Inside a therapy machine's console, a 0.96 kg worm gearmotor drives a lead screw through a jaw coupling 25 mm in diameter, and this part holds the motor. With the screw's axis as datum, the gearbox face has a 16 mm boss and three M4 threads on a 17 mm radius, one of them straight above. The motor's body, 48 mm in diameter, lies crosswise on one side: it starts 32 mm from the axis and stands 7 mm in front of that face, toward the screw. Nearer the screw by 33 mm are the faces of four rubber mounts, 15 mm wide with M4 studs, at ±57 mm sideways and 1 and 25 mm above the axis. The coupling sits between, and its set screws must stay within reach. The console's floor is 19.5 mm below the axis. Torque peaks at 1.2 N m; 200 machines are built a year.

The motor face and the mounts lie in two planes 33 mm apart with a coupling between them, which suggests a hat shape. I laser-cut it from 2.5 mm 5052-H32, an alloy that bends well, and give it four bends.

The legs stand 56 mm apart inside, so the 25 mm coupling has about 15 mm on each side, and the hat is open above and below for a hex key. The legs' outer faces lie 30.5 mm from the middle, so the one beside the motor's body clears it by 1.5 mm. The flanges reach 66 mm from the middle, under the whole width of the mounts. The torque is small for them: 1.2 N m over 114 mm is about 11 N a side.

The middle plate runs from 16 mm below the axis to 34 mm above, which leaves 3.5 mm over the floor. A 16.2 mm hole centres the gearbox boss, and 4.5 mm holes take the M4 screws and studs. The flanges start 8 mm higher than the plate, so their edges lie 9 mm from the centres of the nearest mount holes.

The model, in build123d:

```python
"""Motor bracket. The origin is where the screw's axis meets the gearbox face; x points up and z toward the screw."""

from math import cos, hypot, radians, sin
from build123d import *

X = Vector(1, 0, 0)
Z = Vector(0, 0, 1)
SIDES = (-1, 1)  # near, far
CONSOLE_END = 319
AXIS_Z = 22  # the screw's axis, over the console's underside
MOTOR_X = 362
MOTOR_PCR = 17
BULKHEAD_T = 2
BRACKET_T = 2.5
BRACKET_HALF = 28
MOUNT_H = 8
MOUNTS = [(s * 57, z) for s in SIDES for z in (23, 47)]
MOTOR_HOLES = [(MOTOR_PCR * cos(radians(a)), MOTOR_PCR * sin(radians(a))) for a in (90, 210, 330)]


def develop(t, *run):
    """Lays out a strip from its middle: straights, and bends as (angle, inside radius).
    Gives each bend's start, allowance, angle, radius and k, and the length to the strip's end."""
    bends, y = [], 0
    for step in run:
        if isinstance(step, tuple):
            angle, r = step
            k = 0.38 if r <= t else 0.43 if r <= 3 * t else 0.5
            bends.append((y, radians(abs(angle)) * (r + k * t), angle, r, k))
            y += bends[-1][1]
        else:
            y += step
    return bends, y


def past(bend):
    """Where the flat after a bend begins."""
    return bend[0] + bend[1]


def both_sides(*half):
    """An outline that is symmetric about y = 0, from its +y half."""
    return [*half, *((x, -y) for x, y in reversed(half))]


def round_off(sketch, corners, radius):
    """Fillets the named corners of the sketch that is being built."""
    fillet([v for v in sketch.vertices() if any(hypot(v.X - x, v.Y - y) < 0.01 for x, y in corners)], radius)


BRACKET_DEPTH = MOTOR_X - CONSOLE_END - BULKHEAD_T - MOUNT_H
BRACKET_BENDS, BRACKET_HALF_L = develop(BRACKET_T, BRACKET_HALF - BRACKET_T, (90, BRACKET_T), BRACKET_DEPTH - 4 * BRACKET_T, (-90, BRACKET_T), 33)
BRACKET_HOLES = [(z - AXIS_Z, y / abs(y) * (past(BRACKET_BENDS[1]) - BRACKET_HALF - 2 * BRACKET_T) + y) for y, z in MOUNTS]  # on the flat


def motor_bracket_flat():
    foot = past(BRACKET_BENDS[1]) + 3
    corners = both_sides((-16, foot), (-8, foot + 8), (-8, BRACKET_HALF_L), (34, BRACKET_HALF_L))
    with BuildSketch() as flat:
        Polygon(*reversed(corners), align=None)
        round_off(flat, corners[2:6], 4)
        Circle(8.1, mode=Mode.SUBTRACT)
        with Locations(*[(v, u) for u, v in MOTOR_HOLES], *BRACKET_HOLES):
            Circle(2.25, mode=Mode.SUBTRACT)
    return flat.sketch


flat = motor_bracket_flat()
t = BRACKET_T
bends = BRACKET_BENDS
other = None

face, pieces = flat.faces()[0], []
for turn, own in ((Location(), bends), (Rot(0, 0, 180), other or bends)):
    half, place, y = face.moved(turn), turn, 0
    for start, width, angle, r, _ in (*own, (2000, 0, 0, 0, 0)):
        band = half.intersect(Face.make_rect(4000, start - y).moved(Pos(0, (start + y) / 2)))
        pieces += [Solid.extrude(f, Z * t).moved(place) for f in (band.faces() if band else ())]
        centre = Vector(0, start, t + r if angle > 0 else -r)
        steps = sorted({start, start + width, *(round(v.Y, 4) for v in half.vertices() if start + 0.01 < v.Y < start + width - 0.01)})
        for a, b in zip(steps, steps[1:]):
            for line in half.intersect(Edge.make_line((-2000, (a + b) / 2), (2000, (a + b) / 2))).edges():
                x0, x1 = sorted(v.X for v in line.vertices())
                cut = Face(Wire.make_polygon([(x0, start, 0), (x1, start, 0), (x1, start, t), (x0, start, t)]))
                axis = Axis(centre, X if angle > 0 else -X)
                pieces.append(Solid.revolve(cut.rotate(axis, abs(angle) * (a - start) / width), abs(angle) * (b - a) / width, axis).moved(place))
        place, y = place * Pos(centre) * Rot(angle, 0, 0) * Pos(-centre) * Pos(0, -width, 0), start + width
with BuildPart() as part:
    add(pieces[0].fuse(*pieces[1:], tol=1e-4).clean())

result = part.part
```
